Our welding wire is live from the spool on, and some spools are bare steel baskets. The spindle that carries the spool must keep that voltage off its steel stand.

Measure from the stand's front face, plus outward. The stand is a hollow upright, 50 mm thick, with a 24.5 mm hole through both 4 mm walls. A steel tab, 4 mm thick, is welded to the front face to carry the wire conduit's arm; it lies behind the spool and ends 32 mm from the hole's axis. At the upright's back there is room for an M12 screw and a 30 mm washer. The spool has a 51 mm bore, is 103 mm wide and weighs 16 kg full. It must turn freely and stay off the stand. A collar 14 mm wide with a 50.7 mm bore is clamped outside it by a thumb screw, and sets its drag.

Quantity: 150 a year.

Acetal insulates, slides well against steel without grease and turns cleanly from rod, so one piece is both bearing and insulator.

The spool runs on a 50.5 mm barrel, half a millimetre under its bore. A 62 mm shoulder, 6 thick, keeps it off the stand: 6 mm from the wall, but only 2 mm from the tab, whose end the shoulder clears by 1 mm. A basket that is bent by more than those 2 mm would touch the tab and make the stand live, so it must not go on. Spool and collar then end at 123 mm, and the barrel at 125. Its outer end is bored out to 28 mm, 60 deep.

Behind the shoulder a 24 mm shank passes through the upright. It is 0.3 mm shorter than the upright is thick, so the M12 screw and its washer pull the shoulder onto the wall instead of bottoming on plastic. The thread is 27 mm deep.

The spool's middle is 57.5 mm out, so 157 N makes 9 N m at the shank's root. That part is solid, and the stress is 9,030 x 32 / (π x 24³) = 6.7 MPa, low enough for a load that hangs there for weeks.

The part in CadQuery (millimetres):

```python
"""Spindle."""

import cadquery as cq

PITCH = {2.5: 0.45, 3: 0.5, 4: 0.7, 5: 0.8, 6: 1, 8: 1.25, 10: 1.5, 12: 1.75, 14: 2, 16: 2}
LEAD = 0.5  # lead-in chamfer
UPRIGHT_W = 50
SPINDLE_D = 50.5
SPINDLE_L = 125
SPINDLE_SHANK = 24
SPINDLE_THREAD = 27
SPOOL_SEAT = (62, 6)


def tap(body, face, d, depth):
    """A blind thread, with its core hole three pitches deeper."""
    return (
        body.faces(face).workplane(origin=(0, 0, 0)).hole(d, depth)
        .faces(face).workplane(origin=(0, 0, 0)).hole(round(d - PITCH[d], 1), depth + 3 * PITCH[d])
    )


def make_spindle():
    """It insulates, so that a steel wire basket doesn't make the stand live."""
    shank = (
        cq.Workplane("XY", origin=(0, 0, 0.3 - UPRIGHT_W))
        .circle(SPINDLE_SHANK / 2)
        .extrude(UPRIGHT_W - 0.3)
        .faces("<Z").edges().chamfer(1)
    )
    shank = tap(shank, "<Z", 12, SPINDLE_THREAD)
    seat = (
        cq.Workplane("XY")
        .circle(SPOOL_SEAT[0] / 2)
        .extrude(SPOOL_SEAT[1])
        .edges("%CIRCLE").chamfer(LEAD)
    )
    barrel = (
        cq.Workplane("XY")
        .circle(SPINDLE_D / 2)
        .extrude(SPINDLE_L)
        .faces(">Z").workplane().hole(2 * 14, 60)
        .faces(">Z").edges().chamfer(1)
    )
    return barrel.union(seat).union(shank)


result = make_spindle()
```
